- Closes one side of a robot's upright column and joins its front and back plates, which stand 120 mm apart.
- Heights count from the column's foot; the chest begins at 340 mm.
- Both plates have 4.5 mm holes on this part's centre line at 28, 173 and 318 mm. The back one also has a 4.05 mm locating hole at 98 mm.
- The foot has two 5.5 mm holes, 40 mm either side of the middle.
- Inside are four rows of rope adjusters, each four across, at 21 and 47 mm either side of the middle. Heads and lock nuts lie at 70 to 85 mm, and every 76 mm above. The lowest row stands 42.5 mm in from this part's inner face, and each row above 14 mm deeper.
- Two open spanners must reach each row with the robot built.
- It shares the weight of about 20 kg above, and sideways jolts.
- One a year.

Access and squareness pull against each other here: the adjusters want an open side, the column a closed one. I use an 8 mm plate of 6061, cut by laser, with both long edges milled to 120 mm so that it sets the distance of the two outer plates.

Four windows of 90 x 52 mm, at the adjusters' pitch of 76, leave 24 mm webs between them and 15 mm rails at the edges. The outermost adjusters stand 2 mm past the windows' edges, but 42.5 to 84.5 mm further in, and so the spanner reaches them at a slant.

The 8 mm thickness gives the edges room for M4 threads, 10 mm deep. Their drilled holes end 2.9 mm short of a window. A reamed 4 mm dowel hole in the back edge locates the plate; the front edge has screws only, so the front plate isn't held twice. Two M5 threads take the foot.

CAD program (FreeCAD, mm):

```python
"""Column side. Through each window two spanners reach the adjusters and lock nuts of one row.

x points to the back plate, and y counts up from the floor, with the column's foot at y = 402.
Each row stands over a step of motors, whose height is the second number in STEPS.
"""

import FreeCAD as App
import Part
from FreeCAD import Vector

X = Vector(1, 0, 0)
Y = Vector(0, 1, 0)
BOTH = (-1, 1)
PITCH = {2: 0.4, 2.5: 0.45, 3: 0.5, 4: 0.7, 5: 0.8, 6: 1, 8: 1.25}  # ISO coarse threads
BASE_H = 290
BASE_Z = 97
BASE_TOP = BASE_Z + BASE_H
DECK_T = 5
DECK_TOP = BASE_TOP + DECK_T
FOOT_T = 10
FOOT_SCREWS = (10, 40)
COLUMN_Z = DECK_TOP + FOOT_T
COLUMN_T = 8
INNER = 60
CHEST_Z = 742
SIDE_SCREWS = (430, 575, 720)
STEP_X = 4
STEP_Z = 436
STEP_IN = 14
STEP_UP = 76
STEPS = [(STEP_X - STEP_IN * k, STEP_Z + STEP_UP * k) for k in range(4)]
SIDE_WINDOW = (90, 52, 42)  # width, height, and its middle over a step's motors
DOWEL = 4
DOWEL_HOLE = 8
SIDE_DOWEL = 500


def windows(spots, w, h, corner):
    tools = []
    for x, y in spots:
        box = Part.makeBox(w, h, COLUMN_T, Vector(x - w / 2, y - h / 2, 0))
        upright = [e for e in box.Edges if e.BoundBox.ZLength > COLUMN_T / 2]
        tools.append(box.makeFillet(corner, upright))
    return tools


def tapped(spots, along, size, depth):
    d = round(size - PITCH[size] + 0.01, 1)
    tools = []
    for at in spots:
        tools.append(Part.makeCylinder(d / 2, depth + 3 * PITCH[size], Vector(*at), along))
        tools.append(Part.makeCylinder(size / 2, depth, Vector(*at), along))
    return tools


def reamed(spots, along, d, depth):
    countersink = round(d + 0.6, 1)
    tools = []
    for at in spots:
        tools.append(Part.makeCylinder(d / 2, depth, Vector(*at), along))
        tools.append(Part.makeCone(countersink / 2, 0, countersink / 2, Vector(*at), along))
    return tools


def edge_holes(screws, dowels, thickness, sides=(1,)):
    """M4 in both milled edges of a plate that stands between front and back, and dowel holes in the back one, or in both."""
    tools = []
    for s in BOTH:
        tools += tapped([(s * INNER, y, thickness / 2) for y in screws], X * -s, 4, 10)
    for s in sides:
        tools += reamed([(s * INNER, y, thickness / 2) for y in dowels], X * -s, DOWEL, DOWEL_HOLE)
    return tools


SIDE_EDGE_HOLES = edge_holes(SIDE_SCREWS, [SIDE_DOWEL], COLUMN_T)
COLUMN_SIDE_HOLES = tapped([(s * FOOT_SCREWS[1], COLUMN_Z, COLUMN_T / 2) for s in BOTH], Y, 5, 12)

width, height, up = SIDE_WINDOW
side = Part.makeBox(2 * INNER, CHEST_Z - COLUMN_Z, COLUMN_T, Vector(-INNER, COLUMN_Z, 0))
side = side.cut(windows([(0, z + up) for x, z in STEPS], width, height, 8))
side = side.cut(SIDE_EDGE_HOLES + COLUMN_SIDE_HOLES)

result = side.removeSplitter()
Part.show(result)
```
